- Joins a flexible lead to a contact pin each time a tank's lid is closed: 150 V DC, 0.2 A, damp salt air.
- Datum: the internal ledge on which it stands in a plastic housing, z up. The ledge's hole is 4.8 mm.
- Housing bore: 6.6 mm at z 0, widening evenly to 7.0 mm at z 23 and on to z 33.
- The lower end must be free to swing 0.5 mm each way to meet its pin.
- The pin enters from below to z 13.4. Its sprung leaves measure 4.4 mm free and need a 4.0 mm bore. The same bore must take a standard plug 19 mm long, for testing before it goes into the housing.
- Lead: 1 mm² flex, soldered, 2.9 mm over its insulation, leaving upwards.
- Soft plastic is then injected into the housing from above. It must grip the lead's end but not run down beside the socket. Cross holes that key it start at z 28.
- Two per lid; 4,000 a year.

Free-cutting brass suits a small turned contact, and gold plating keeps it clean in salt air.

The body is 5.6 mm in diameter, which leaves 0.5 mm all round in the 6.6 mm bore for the swing. Its 4 mm bore is reamed and 20 mm deep, enough for the 19 mm plug. The mouth opens to 4.6 mm, wider than the free leaves, so they slide in.

At the top, up to z 23, a head 7 mm in diameter and 1.5 mm high fills the widening bore. It shuts off the soft plastic, so the space beside the body stays empty. The head also lies below the cross holes.

A square-edged head would stop the swing, though. To move 0.5 mm at z 0 the socket must tilt 1.3°, and such a head then measures 7.03 mm across its corners, in a hard bore of only 6.98 to 7.00 mm. So the head's rim is a ball of 3.5 mm radius, centred on the axis at z 22.25: it still shuts the bore at its middle, but can tilt there. The tilted foot lifts the socket about 0.05 mm off the ledge, and the soft plastic above gives way.

Above it stands a solder barrel, 3.4 mm in diameter and 7 mm long, with a 1.5 mm hole for the strands. The plastic closes round this barrel, and the socket then hangs from it. More than 2 mm of brass separates the two bores, so solder can't reach the contact.

The model, in build123d:

```python
"""Socket. 4 mm socket with a head and a solder barrel."""

from build123d import *

CONTACT_D = 4
SOCKET_D, SOCKET_L, SOCKET_BORE_L, SOCKET_MOUTH = 5.6, 23, 20, 4.6
HEAD_D, HEAD_H = 7, 1.5  # shuts the housing's bore against the injected soft plastic; its rim is a ball, so that the socket can tilt
BARREL_D, BARREL_L, BARREL_BORE, BARREL_DEPTH = 3.4, 7, 1.5, 6
BASE = (Align.CENTER, Align.CENTER, Align.MIN)


def turned(points):
    """A solid of revolution about Z from (diameter, height) points."""
    with BuildPart() as body:
        with BuildSketch(Plane.XZ):
            Polygon(*[(d / 2, z) for d, z in points], align=None)
        revolve(axis=Axis.Z)
    return body.part


end = SOCKET_L + BARREL_L
with BuildPart() as socket:
    # the head is a slice from the middle of a ball
    with Locations((0, 0, SOCKET_L - HEAD_H / 2)):
        Sphere(HEAD_D / 2)
        Cylinder(HEAD_D, HEAD_H, mode=Mode.INTERSECT)
    Cylinder(SOCKET_D / 2, SOCKET_L, align=BASE)
    with Locations((0, 0, SOCKET_L)):
        Cylinder(BARREL_D / 2, BARREL_L, align=BASE)
    add(turned([(0, 0), (SOCKET_MOUTH, 0), (CONTACT_D, 0.3), (CONTACT_D, SOCKET_BORE_L), (0, SOCKET_BORE_L + 1.2)]), mode=Mode.SUBTRACT)
    add(turned([(0, end), (BARREL_BORE, end), (BARREL_BORE, end - BARREL_DEPTH), (0, end - BARREL_DEPTH - 0.45)]), mode=Mode.SUBTRACT)

result = socket.part
```
